In a toy's neck drive, this hub turns a loose acetal pinion and lets it slip when a child twists the head. It sits on a 2 mm steel shaft with a knurl about 0.1 mm proud, against a shoulder where the shaft grows to 2.5 mm. The pinion's face lies 4 mm above that shoulder, and a spring presses it down with 9 N. The joint must carry 10 N mm in normal use and let go below 45 N mm, in both directions, without wearing out quickly. A gear lid lies 1.3 mm below the shoulder; beside the pinion, from 4.5 mm above the shoulder, a larger gear passes 4.3 mm from the axis. We need 50,000 a year.

Slipping in both directions calls for symmetrical dogs rather than a ratchet. I mould them in one piece with the hub, in nylon, which slides well on the acetal pinion.

Two crossed ridges, 6.8 mm long and 0.65 mm high, stand on an 8 mm flange, whose 4 mm radius stays clear of the gear that passes 4.3 mm from the axis. Their flanks slope at 30°. Without friction, the spring gives 9 × tan 30° × 2.2 mm = 11 N mm at the ridges' mean radius. Friction raises that, and a coefficient of 0.2 brings it to about 17 N mm. The real value has to be measured.

The hub is 4 mm long below its ridges and narrows to 6 mm. Its 1.94 mm bore is pressed over the knurl up to the shoulder, with a lead-in at the mouth so that the knurl starts straight.

CAD program (CadQuery, mm):

```python
"""Clutch hub. The shaft's shoulder is at z = 16.3, and the pinion lies above the hub."""

import math
import cadquery as cq

DRAFT = 1  # degrees

PIN = 2

CLUTCH_Z = (16.3, 20.3, 26.3)  # z at which hub, pinion and spring begin
DOG_H, DOG_RAMP = 0.65, 30


def turned(profile):
    """A profile of (radius, height) revolved about the z axis."""
    return cq.Workplane("XZ").polyline(profile).close().revolve(360, (0, 0), (0, 1))


def post(d, start, end, draft=0.0):
    """A round post, d across at start; toward end it narrows by its draft."""
    return turned([(0, start), (d / 2, start), (d / 2 - abs(end - start) * math.tan(math.radians(draft)), end), (0, end)])


def press_bore(d, mouth, end):
    """The bore of a hub that is pressed on a knurl, with a lead-in at its mouth."""
    return turned([(0, mouth), (d / 2 + 0.15, mouth), (d / 2, mouth + math.copysign(0.5, end - mouth)), (d / 2, end), (0, end)])


def dogs(z):
    """Two crossed ridges with shallow flanks: they slip when the head is forced."""
    foot, top, long = 0.15 + (DOG_H + 0.1) / math.tan(math.radians(DOG_RAMP)), 0.15, 3.4
    ridge = (
        cq.Workplane("XZ")
        .polyline([(-foot, z - 0.1), (foot, z - 0.1), (top, z + DOG_H), (-top, z + DOG_H)])
        .close()
        .extrude(long, both=True)
    )
    return ridge.union(ridge.rotate((0, 0, 0), (0, 0, 1), 90))


result = (
    post(8, CLUTCH_Z[1], CLUTCH_Z[1] - 1.6, draft=DRAFT)
    .union(post(6, CLUTCH_Z[1] - 1, CLUTCH_Z[0], draft=DRAFT))
    .union(dogs(CLUTCH_Z[1]))
    .cut(press_bore(PIN - 0.06, CLUTCH_Z[0], CLUTCH_Z[2]))
)
```
